In a pallet magazine, two sides slide apart on a rising carriage, and this crossbar carries their rails. From its middle, a rail 23 mm wide is centred 352.5 mm to each side on the front, tapped M6 from the back at three places 60 mm apart. A lift plate 320 mm wide is welded on behind, centred. A jack pushes up under the middle with a 32 mm shoulder and an M10 end 10 mm long; it gives 10 kN, 18 at peak. Two crossbars, 385 mm apart in height, share the tilt of the load, which puts about 3.6 kN on each rail, 300 mm from the middle. Production is 80 a year.

The rails are screwed from behind, so a driver has to reach through the bar. A square tube allows that: 6.6 mm holes in the front wall and 14 mm holes opposite, through which screw and key pass. They begin 292 mm from the middle, well outside the 160 mm that the lift plate covers.

The tube is 120 × 120 × 10 mm in S235, sawn to 1,010 mm, drilled and tapped. The wall is set by the jack: 10 mm takes the whole M10 thread, while the shoulder pushes on the wall itself.

Bending of the bar as a whole is slight. 3.6 kN acts 140 mm outside the plate, so 0.5 kNm on 135,000 mm³, rounded corners allowed for, gives about 4 MPa. The jack bends the lower wall far more. Over the 100 mm between the side walls, pressed by the 32 mm shoulder, it sees roughly 110 MPa at 10 kN and 200 at the peak, against a yield of 235. The edge of the tapped hole sees more and may yield locally at the peak, so the wall must not be thinner. The 120 mm are there for stiffness, because any twist shows at the far end of the magazine's arms. Both bars have the jack's hole, so there is one piece to stock.

The model, in OpenSCAD:

```openscad
/* Yoke tube, along Z from one end; its back looks toward +X, and its underside, with the jack's hole, toward -Y. The rails' screws go in through the holes in its back. */

$fn = 96;

CLEAR_M6 = 6.6;  // ISO 273 medium
SIDE_RAIL_TRAVEL = 105;
SIDE_RAIL_HOLES = [-60, 0, 60];
MAGAZINE_HALF = 505;
YOKE = 120;
SIDE_CAR_X = 300;
WALL = 10;
eps = 0.1;

module panel(size, r) {
    offset(r = r) square([size[0] - 2 * r, size[1] - 2 * r], center = true);
}

// Hollow section to EN 10219, w along X and h along Y, from z = 0.
module box_tube(w, h, wall, length) {
    linear_extrude(length) difference() {
        panel([w, h], 2 * wall);
        panel([w - 2 * wall, h - 2 * wall], wall);
    }
}

// A hole along X through the wall that starts at x.
module bore_x(d, x, z) {
    translate([x - eps, 0, z]) rotate([0, 90, 0]) cylinder(d = d, h = WALL + 2 * eps);
}

holes = [for (s = [-1, 1], x = SIDE_RAIL_HOLES) MAGAZINE_HALF + s * (SIDE_CAR_X + SIDE_RAIL_TRAVEL / 2 + x)];

difference() {
    box_tube(YOKE, YOKE, WALL, 2 * MAGAZINE_HALF);

    // the jack's hole
    translate([0, -YOKE / 2 - eps, MAGAZINE_HALF]) rotate([-90, 0, 0]) cylinder(d = 10, h = WALL + 2 * eps);

    // the rails' screws, and the holes in the back that they go in through
    for (z = holes) {
        bore_x(CLEAR_M6, -YOKE / 2, z);
        bore_x(14, YOKE / 2 - WALL, z);
    }
}
```
